- Removable skin for the flank of a hospital robot. Seen from outside: x from the panel's middle, positive to the right; y from the robot's centre line; heights from the floor.
- End covers: edges at x ±169.5, 250 from the centre line at 115 high, curved upright to a 340 radius, 29 to 270 high, with a 20 radius shoulder. Keep a 3 mm seam.
- Inside: rail screws reach y 243 at 137 and 149 high.
- Top: covers inward to about y 170. Two anchor ears, outer faces at y 166, stand at x -66 and 30 and rise to 282; their screws are worked from the side, under the deck. Two slotted tabs, bonded under the rim, take these screws: they stand up in front of the ears, at y 166.5 to 171.5, each 39 mm long, and let the skin slide 10 mm either way, together with the end covers.
- Two mounting ribs, 10 mm wide, at x ±128, must be placed exactly.
- Past the right end a laser scanner stands at x 217, y 164, turned 45°. It needs a pocket 84 mm wide, in line with it, through the rim.
- Stop button: 29 mm head, sunk square to the skin at x 80, 238 high.
- Wiped daily, knocked by carts. 80 a year.

Along its length this panel is straight, so it needs no forming mould. I laser cut 3 mm ABS flat, with every opening in it, and bend it hot over a form: a 340 mm barrel, a 20 mm shoulder and a flat rim.

It is 333 mm long, which leaves the 3 mm seams. At the upper rail screws its inner face is at about y 245, some 2.5 mm clear. The hem is cut square to the sheet, as the laser leaves it.

The rim reaches inward to y 168. A long notch, 192 mm at its mouth and 160 mm at the back, opens it to y 198, so that the tabs stand up through it and a key gets at the anchor screws. Two small notches at x ±128 key the mounting ribs for bonding, which spares a jig. At the right end the scanner's pocket takes a 5 mm corner off the rim. A 33 mm hole takes the button's well, with room for its head.

The model, in OpenSCAD:

```openscad
// Side panel, drawn on the robot's -y side: outward is -y here.

$fn = 96;

WIDTH = 500;
WALL = 3;
BOND = 0.1;
HEM = 29;
BELLY = 115;
RIM = 270;
BARREL_R = 340;
SHOULDER_R = 20;
SEAM_X = 168;
SEAM_GAP = 3;
OPEN_X = 240;
OPEN_Y = 168;
OPEN_R = 25;
NOTCH_MOUTH = 192;
NOTCH_BACK = 160;
NOTCH_Y = 198;
POCKET_W = 84;
POCKET_OUT = 37;
POCKET_IN = 90;
BUTTON_X = 80;
BUTTON_Z = 238;
BUTTON_WELL = 33;
SIDE_LUG_X = 128;
LUG_W = 10;
LUG_KEY = 3;
SCANNER_X = 217;
SCANNER_Y = 164;
SIDES = [1, -1];
eps = 0.01;

function polar(radius, angle) = radius * [cos(angle), sin(angle)];

function reversed(points) = [for (i = [len(points) - 1 : -1 : 0]) points[i]];

// The shell's lean at height z, and how far it lies inside its widest line there.
function lean(z) = asin((z - BELLY) / BARREL_R);
function inset(z) = BARREL_R * (1 - cos(lean(z)));

// Half the shell's upright section, under its outer face by that much: [outward, up], from the hem to the middle.
function barrel_section(under) =
    let (
        barrel = [WIDTH / 2 - BARREL_R, BELLY],
        hem = lean(HEM),
        bend = asin((RIM - SHOULDER_R - BELLY) / (BARREL_R - SHOULDER_R)),
        shoulder = barrel + polar(BARREL_R - SHOULDER_R, bend)
    )
    concat(
        [for (i = [0 : $fn - 1]) barrel + polar(BARREL_R - under, hem + (bend - hem) * i / $fn)],
        [for (i = [0 : $fn]) shoulder + polar(SHOULDER_R - under, bend + (90 - bend) * i / $fn)],
        [[0, RIM - under]]
    );

module rounded_rectangle(length, width, radius) {
    offset(r = radius)
        square([length - 2 * radius, width - 2 * radius], center = true);
}

// The bent sheet; its hem is square to the sheet.
module side_body(length) {
    rotate([90, 0, -90])
        linear_extrude(height = length, center = true)
            polygon(concat(barrel_section(0), reversed(barrel_section(WALL))));
}

// The opening under the deck, with a pocket for the scanner in two opposite corners.
module top_opening() {
    rounded_rectangle(2 * OPEN_X, 2 * OPEN_Y, OPEN_R);
    for (a = [0, 180])
        rotate(a)
            translate([-SCANNER_X, SCANNER_Y])
                rotate(135) // its x points out of the corner
                    translate([(POCKET_OUT - POCKET_IN) / 2, 0])
                        rounded_rectangle(POCKET_OUT + POCKET_IN, POCKET_W, OPEN_R);
}

// Notches in the side panel's rim that place its two mounting ribs.
module lug_keys() {
    for (i = SIDES)
        translate([i * SIDE_LUG_X, -OPEN_Y])
            square([LUG_W + 2 * BOND, 2 * LUG_KEY], center = true);
}

module rim_notch() {
    polygon([
        [-NOTCH_MOUTH / 2, -OPEN_Y + eps],
        [-NOTCH_MOUTH / 2, -OPEN_Y],
        [-NOTCH_BACK / 2, -NOTCH_Y],
        [NOTCH_BACK / 2, -NOTCH_Y],
        [NOTCH_MOUTH / 2, -OPEN_Y],
        [NOTCH_MOUTH / 2, -OPEN_Y + eps]
    ]);
}

module button_well() {
    translate([BUTTON_X, inset(BUTTON_Z) - WIDTH / 2, BUTTON_Z])
        rotate([90 - lean(BUTTON_Z), 0, 0])
            cylinder(d = BUTTON_WELL, h = 16, center = true);
}

difference() {
    side_body(2 * SEAM_X - SEAM_GAP);
    translate([0, 0, RIM - 10])
        linear_extrude(height = 20) {
            top_opening();
            lug_keys();
            rim_notch();
        }
    button_well();
}
```
